This is the inner length of a light aeroplane's removable right wing. Datum: the joiner's axis at the panel's root face.

- Section: chord 191 mm at the root, 172 mm at the next panel, 336 mm out; 12.5% thick. The wing rises 3° and sits 2° nose-up.
- A 2 mm rib is bonded to the root face.
- Joiner sleeve: 13 mm, level, reaching 136.5 mm into the panel.
- Spar: 12 mm tube, 17 mm aft, 3.3 mm below the joiner's axis at its inner end, rising with the wing.
- Pin: 4 mm, 85 aft, 7.8 lower, 16 deep. Connector: 16 x 8 mm, 50 aft, 5.8 lower.
- Lock: a sprung 4 mm plunger in the fuselage, 24 aft and 8 inboard, its tip 4.0 below the axis, lifting 3.5. Beneath it is a slot 12.6 wide, 17.3 deep, from 0.65 to 7.6 below the axis.
- Next panel: 3 mm dowel, 50 behind the spar.
- Bending 26 N m at the root. Printer length 380 mm. 60 a year.

The tubes carry the bending, so the panel has to hold the section's shape and pass load from sleeve to spar. I print it in PA12 with 0.8 mm skins and ribs of 1 to 2 mm, pierced for lightness.

The sleeve lies level while the spar climbs 3°, so they run side by side and cross in height about halfway along the sleeve. Solid blocks join them at both ends of the sleeve, some 120 mm apart. The 26 N m becomes about 215 N at each. The inner block holds only the spar's first 12 mm, which makes 1.5 MPa on the spar; the outer one holds 17 mm, which makes roughly 1 MPa.

A tongue 12 mm wide and 6.5 mm thick reaches 17 mm inboard of the root face. Its end is cut to a 30° ramp that starts 0.5 mm below the plunger's tip, so pushing the wing home lifts the plunger. It then drops into a 4.3 mm hole.

Bores for tubes, pin and dowel have 0.15 mm all round for glue.

The part in FreeCAD (millimetres):

```python
"""Root panel right.

Drawn in the wing's own frame, which is tilted by the 3° and the 2°: x runs aft, y outboard along the upper skin, z up.
The brief's datum, the joiner's axis at the root face, lies at (-83.0, 64.1, -2.0).
"""

import math
import FreeCAD as App
import Part
from FreeCAD import Vector

GLUE = 0.15
LOOSE = 0.3
LAMINATE = 2
WING_AT, DIHEDRAL, INCIDENCE = (338, 0, 89), 3, 2
WING_THICK, WING_CAMBER, SKIN, EDGE_T = 0.125, 0.03, 0.8, 1  # section
WING_PLAN = [(50, -136, 56), (750, -116, 36)]  # y, leading edge, trailing edge
ROOT_Y, PANEL_JOINTS = 62, (400, 750)  # three panels a side, to fit the printer
RIB_T, RIBS = 1, (265, 335)
SPAR_AT, SPAR_D, SPAR_Y = (-66, -5), 12, (70, 900)
JOINER_AT = (255, 93.3)
JOINER_HALF = 200
SLEEVE_D = 13
SLEEVE_LONG = 138.5
INCIDENCE_AT, PLUG_AT, PLUG = (340, 85.5), (305, 87.5), (16, 10, 8)
LOCK_X = 279
LOCK_Y = 56
TONGUE_Z, TONGUE_TIP, TONGUE_RAMP = (86, 92.5), 47, (6.5, 3.7)  # the lock is a captive spring plunger: the ramp on the wing's tongue runs under its tip and lifts it, and it drops into the tongue's hole
LOCK_D = 4
PANEL_DOWEL = (-16, -4.8)


def pad(x, y, z, at=App.Placement()):
    """A block between two values on each axis."""
    box = Part.makeBox(x[1] - x[0], y[1] - y[0], z[1] - z[0], Vector(x[0], y[0], z[0]))
    return box.transformed(at.toMatrix())


def boss(d, a, b, at=App.Placement()):
    """A round from point a to point b."""
    a, b = Vector(*a), Vector(*b)
    return Part.makeCylinder(d / 2, (b - a).Length, a, b - a).transformed(at.toMatrix())


def prism(corners, axis, span, at=App.Placement()):
    """An outline in the other two coordinates, extruded along the axis."""
    if axis == "x":
        points, along = [Vector(span[0], *c) for c in corners], Vector(span[1] - span[0], 0, 0)
    else:
        points, along = [Vector(*c, span[0]) for c in corners], Vector(0, 0, span[1] - span[0])
    outline = Part.Face(Part.makePolygon(points + points[:1]))
    return outline.extrude(along).transformed(at.toMatrix())


def foil_heights(s, chord, thick, camber):
    """Height of the camber line and half thickness at the fraction s of the chord: a four-digit section with a blunt trailing edge."""
    half = 5 * thick * chord * (0.2969 * math.sqrt(s) - 0.126 * s - 0.3516 * s ** 2 + 0.2843 * s ** 3 - 0.1036 * s ** 4) + EDGE_T / 2 * s
    return camber * chord * (1 - ((s - 0.4) / (0.4 if s < 0.4 else 0.6)) ** 2), half


def spline(spots, start, end):
    """A smooth cubic through the spots at the parameters 0, 1, 2..., with the given derivatives at its ends."""
    last = len(spots) - 1
    poles = [spots[0], spots[0] + start * (1 / 3), *spots[1:-1], spots[-1] - end * (1 / 3), spots[-1]]
    for _ in range(50):  # settles the inner poles
        for k in range(1, last):
            a = 1 / 4 if k == 1 else 1 / 6
            c = 1 / 4 if k == last - 1 else 1 / 6
            poles[k + 1] = (spots[k] - poles[k] * a - poles[k + 2] * c) * (1 / (1 - a - c))
    curve = Part.BSplineCurve()
    curve.buildFromPolesMultsKnots(poles, [4] + [1] * (last - 1) + [4], [float(k) for k in range(last + 1)], False, 3)
    return curve.toShape()


def foil(y, x0, x1, thick, camber=0.0, z0=0.0, wall=0.0):
    """A section across Y; with a wall, the room inside it."""
    chord, last = x1 - x0, 1.0
    while wall and foil_heights(last, chord, thick, camber)[1] < wall + 0.3:
        last -= 0.002

    def spot(t, side):
        middle, half = foil_heights(last * t * t, chord, thick, camber)
        return Vector(x0 + chord * last * t * t, y, z0 + middle + side * half)

    edges, tails = [], []
    for side in (1, -1):
        spots = [spot(0, side) + Vector(wall, 0, 0)]
        for t in (k / 10 for k in range(1, 11)):
            along = spot(t, side) - spot(t - 0.001, side)
            along.normalize()
            spots.append(spot(t, side) + Vector(along.z, 0, -along.x) * (side * wall))
        start = Vector(0, 0, spots[1].z - spots[0].z)
        end = (spots[-1] * 3 - spots[-2] * 4 + spots[-3]) * 0.5
        edges.append(spline(spots, start, end))
        tails.append(spots[-1])
    return Part.Wire([edges[0], Part.LineSegment(tails[0], tails[1]).toShape(), edges[1]])


def wing_row(y):
    """The wing's section at y, lowered so that the upper skin passes through the frame's y axis."""
    a, b = WING_PLAN
    x0, x1 = (u + (v - u) * (y - a[0]) / (b[0] - a[0]) for u, v in zip(a[1:], b[1:]))
    return y, x0, x1, WING_THICK, WING_CAMBER, -sum(foil_heights(-x0 / (x1 - x0), x1 - x0, WING_THICK, WING_CAMBER))


def wing_heights(x, y):
    _, x0, x1, thick, camber, z0 = wing_row(y)
    middle, half = foil_heights((x - x0) / (x1 - x0), x1 - x0, thick, camber)
    return z0 + middle, half


def wing_body(wall=0.0):
    rows = [wing_row(y) for y in (WING_PLAN[0][0] + wall, 225, 450)]
    return Part.makeLoft([foil(*row, wall=wall) for row in rows], True, True)


WING = App.Placement(Vector(*WING_AT), App.Rotation(Vector(1, 0, 0), DIHEDRAL) * App.Rotation(Vector(0, 1, 0), INCIDENCE))
AIRFRAME = WING.inverse()  # the airframe, seen from the right wing


def plug_window(y, gap=GLUE, at=App.Placement()):
    return pad((PLUG_AT[0] - PLUG[0] / 2 - gap, PLUG_AT[0] + PLUG[0] / 2 + gap), y, (PLUG_AT[1] - PLUG[2] / 2 - gap, PLUG_AT[1] + PLUG[2] / 2 + gap), at)


def wing_room():
    """The room between the skins, less ribs and bosses."""
    ribs = []
    for y, t in [*((y, RIB_T) for y in RIBS), (PANEL_JOINTS[0], 3 * RIB_T), (132, 2), (JOINER_HALF - 3, 2)]:
        ribs.append(pad((-150, 70), (y - t / 2, y + t / 2), (-30, 20)))
    ribs.append(pad((100, 450), (0, ROOT_Y + LAMINATE + 1.5), (50, 130), AIRFRAME))

    holes = []
    for x, back in ((-108, 0), (-92, 350), (-48, 0), (-33, 0), (12, 0)):  # lightening holes and the servo lead's way
        for y0, y1 in ((66, 390), (390, 545)):
            if y0 >= back:
                middle, half = wing_heights(max(x, wing_row(y1)[1] + 14), y1)
                holes.append(boss(round(min(1.15 * half, 10)), (x, y0, round(middle, 1)), (x, y1, round(middle, 1))))

    y = PANEL_JOINTS[0]
    bosses = [boss(6, (PANEL_DOWEL[0], y - 8, PANEL_DOWEL[1]), (PANEL_DOWEL[0], y + 8, PANEL_DOWEL[1]))]
    for y0, y1 in ((ROOT_Y - 2, SPAR_Y[0] + 12), (JOINER_HALF - 14, JOINER_HALF + 3)):  # at both ends of the sleeve, a block hands the joiner's load to the spar
        bosses.append(boss(SPAR_D + 3, (SPAR_AT[0], y0, SPAR_AT[1]), (SPAR_AT[0], y1, SPAR_AT[1])))
        bosses.append(boss(SLEEVE_D + 3.4, (JOINER_AT[0], y0, JOINER_AT[1]), (JOINER_AT[0], y1, JOINER_AT[1]), AIRFRAME))
        bosses.append(pad((SPAR_AT[0] - 17, SPAR_AT[0]), (y0 + 1, y1 - 1), (SPAR_AT[1] - 4, SPAR_AT[1] + 3.5)))
    bosses.append(boss(7.5, (INCIDENCE_AT[0], ROOT_Y, INCIDENCE_AT[1]), (INCIDENCE_AT[0], ROOT_Y + 20, INCIDENCE_AT[1]), AIRFRAME))

    frame = Part.makeCompound(ribs).cut(holes).multiFuse(bosses)
    return wing_body(SKIN).cut(frame)


def wing_panel(y0, y1):
    """The length of the wing between two joints."""
    wing = wing_body().common(pad((-150, 70), (y0, y1), (-40, 20)))
    wing = wing.cut(wing_room())
    wing = wing.cut(boss(SPAR_D + 2 * GLUE, (SPAR_AT[0], SPAR_Y[0], SPAR_AT[1]), (SPAR_AT[0], SPAR_Y[1], SPAR_AT[1])))
    return wing.cut(boss(3 + 2 * GLUE, (PANEL_DOWEL[0], y1 - 6.2, PANEL_DOWEL[1]), (PANEL_DOWEL[0], y1 + 6.2, PANEL_DOWEL[1])))


def make_root_panel_right():
    panel = wing_panel(0, PANEL_JOINTS[0])
    face = ROOT_Y + LAMINATE
    panel = panel.cut(pad((100, 450), (0, face), (50, 130), AIRFRAME))
    tongue = prism([(LOCK_X - 6, face + 1), (LOCK_X - 6, TONGUE_TIP + 1.5), (LOCK_X - 4.5, TONGUE_TIP), (LOCK_X + 4.5, TONGUE_TIP), (LOCK_X + 6, TONGUE_TIP + 1.5), (LOCK_X + 6, face + 1)], "z", TONGUE_Z, AIRFRAME)
    panel = panel.fuse(tongue)
    for tool in (
        prism([(TONGUE_TIP, TONGUE_Z[1] - TONGUE_RAMP[1]), (TONGUE_TIP + TONGUE_RAMP[0], TONGUE_Z[1]), (TONGUE_TIP, TONGUE_Z[1])], "x", (LOCK_X - 7, LOCK_X + 7), AIRFRAME),
        boss(LOCK_D + LOOSE, (LOCK_X, LOCK_Y, TONGUE_Z[0]), (LOCK_X, LOCK_Y, TONGUE_Z[1]), AIRFRAME),
        boss(SLEEVE_D + 2 * GLUE, (JOINER_AT[0], ROOT_Y, JOINER_AT[1]), (JOINER_AT[0], ROOT_Y + SLEEVE_LONG, JOINER_AT[1]), AIRFRAME),
        boss(4 + 2 * GLUE, (INCIDENCE_AT[0], ROOT_Y, INCIDENCE_AT[1]), (INCIDENCE_AT[0], ROOT_Y + 18, INCIDENCE_AT[1]), AIRFRAME),
        plug_window((ROOT_Y, face + 3), at=AIRFRAME),
    ):
        panel = panel.cut(tool)
    return panel.removeSplitter()


result = make_root_panel_right()
Part.show(result)
```
